Needed: the large wheel of a 6.2 to 1 spur stage, which turns a toy quadcopter's propeller at up to 5,500 rpm.

The nylon (PA6) pinion has 9 teeth, module 0.3, 20°, profile shift +0.35, and stands 9.75 mm from the rotor's axis. Heights run up from your hub's foot, which rests on a steel shaft's head 3.2 across. The pinion's teeth run from −0.1 to 2.2. The shaft has a knurl of 2.08 from 0 to 2.4, then 1.97. An oiled bronze bush, 4 across, has its lower face at 2.9; the hub's top must run against it and carry 0.5 N of lift, with 0.2 free at mid-play. The motor's nose hangs over the rim at 2.5, and the rotor can rise or sink by 0.2. The opening round the wheel has a radius of 9.3. Under the wheel, the inside of a fixed cover slopes up from −1.1 at a radius of 2.4 to 0.35 at 9.1.

A jam brings 8.7 mN·m. There is no grease after assembly. 400,000 a year.

Acetal slides well without grease, on the pinion and on the bush, and moulds small teeth cleanly.

The ratio and centre distance fix 56 teeth. I shift their profile by −0.35 to match the pinion, which gives a tip radius of 8.57 mm. A jam puts 8.7 / 8.4 = 1.0 N on the teeth, so a face of 1.4 mm is ample. It starts at 0.7, which keeps 0.26 between the teeth and the cover when the rotor sinks. It ends at 2.1, which keeps 0.2 under the motor's nose when the rotor rises.

The hub is 2.7 mm high and 4.4 across, so its top covers the whole face of the bush. Its 2.0 bore presses on to the knurl. A wider boss under the wheel, 5.4 across, takes the gate outside the shaft's head, so no gate mark lies on a running face.

Six spokes, 1.2 mm wide, join hub and rim and save mass. From the boss the rim fills fairly evenly, which helps to keep it round.

The part in FreeCAD (millimetres):

```python
"""Main gear."""

import math
import FreeCAD as App
import Part
from FreeCAD import Vector

MODULE = 0.3
GEAR_TEETH = 56
PRESSURE_ANGLE = 20
PROFILE_SHIFT, ADDENDUM, BACKLASH = 0.35, 0.92, 0.1
GEAR_Z, GEAR_FACE, GEAR_RIM_R, GEAR_SPOKES = -5.8, 1.4, 7, 6
GEAR_HUB_D, GEAR_HUB_Z, GEAR_HUB_H, GEAR_BOSS_D = 4.4, -6.5, 2.7, 5.4  # the hub's top carries the lift; the boss under the wheel takes the gate
BUSH_BORE = 2


def polar(radius, angle):
    return Vector(radius * math.cos(math.radians(angle)), radius * math.sin(math.radians(angle)), 0)


def gear_plan(teeth, shift):
    """Involute teeth, the first on +x."""
    angle = math.radians(PRESSURE_ANGLE)
    pitch = MODULE * teeth / 2
    base, root, tip = pitch * math.cos(angle), pitch + MODULE * (shift - 1.25), pitch + MODULE * (shift + ADDENDUM)
    involute = lambda a: math.tan(a) - a
    thick = MODULE * (math.pi / 2 + 2 * shift * math.tan(angle)) - BACKLASH / 2
    half = lambda r: math.degrees(thick / (2 * pitch) + involute(angle) - involute(math.acos(base / r)))
    flank = (root, (root + tip) / 2, tip)
    edges = []
    for k in range(teeth):
        at, step = 360 * k / teeth, 360 / teeth
        rising = [polar(r, at - half(r)) for r in flank]
        falling = [polar(r, at + half(r)) for r in reversed(flank)]
        edges.append(Part.Arc(*rising).toShape())
        edges.append(Part.LineSegment(rising[-1], falling[0]).toShape())
        edges.append(Part.Arc(*falling).toShape())
        edges.append(Part.LineSegment(falling[-1], polar(root, at + step - half(root))).toShape())
    return Part.Face(Part.Wire(edges))


wheel_z = GEAR_Z - GEAR_HUB_Z
base_point = Vector(0, 0, wheel_z)

plan = gear_plan(GEAR_TEETH, -PROFILE_SHIFT)
plan.rotate(Vector(0, 0, 0), Vector(0, 0, 1), 180 / GEAR_TEETH)
plan.translate(base_point)
wheel = plan.extrude(Vector(0, 0, GEAR_FACE))

windows = Part.makeCylinder(GEAR_RIM_R, GEAR_FACE, base_point)
windows = windows.cut(Part.makeCylinder(GEAR_BOSS_D / 2 + 0.2, GEAR_FACE, base_point))
spoke = Part.makeBox(GEAR_RIM_R + 1, 1.2, GEAR_FACE, Vector(0, -0.6, wheel_z))
for k in range(GEAR_SPOKES):
    windows = windows.cut(spoke.rotated(Vector(0, 0, 0), Vector(0, 0, 1), 360 * k / GEAR_SPOKES))
for window in windows.Solids:
    corners = [e for e in window.Edges if e.BoundBox.ZLength > GEAR_FACE / 2]
    wheel = wheel.cut(window.makeFillet(0.5, corners))

hub = Part.makeCylinder(GEAR_HUB_D / 2, GEAR_HUB_H)
boss = Part.makeCylinder(GEAR_BOSS_D / 2, wheel_z)
gear = wheel.fuse([hub, boss])
gear = gear.cut(Part.makeCylinder(BUSH_BORE / 2, GEAR_HUB_H + 2, Vector(0, 0, -1))).removeSplitter()

bore_edge = [
    e for e in gear.Edges
    if e.CenterOfMass.z < 0.01 and isinstance(e.Curve, Part.Circle) and abs(e.Curve.Radius - BUSH_BORE / 2) < 0.01
]
gear = gear.makeChamfer(0.2, bore_edge)

result = gear
Part.show(result)
```
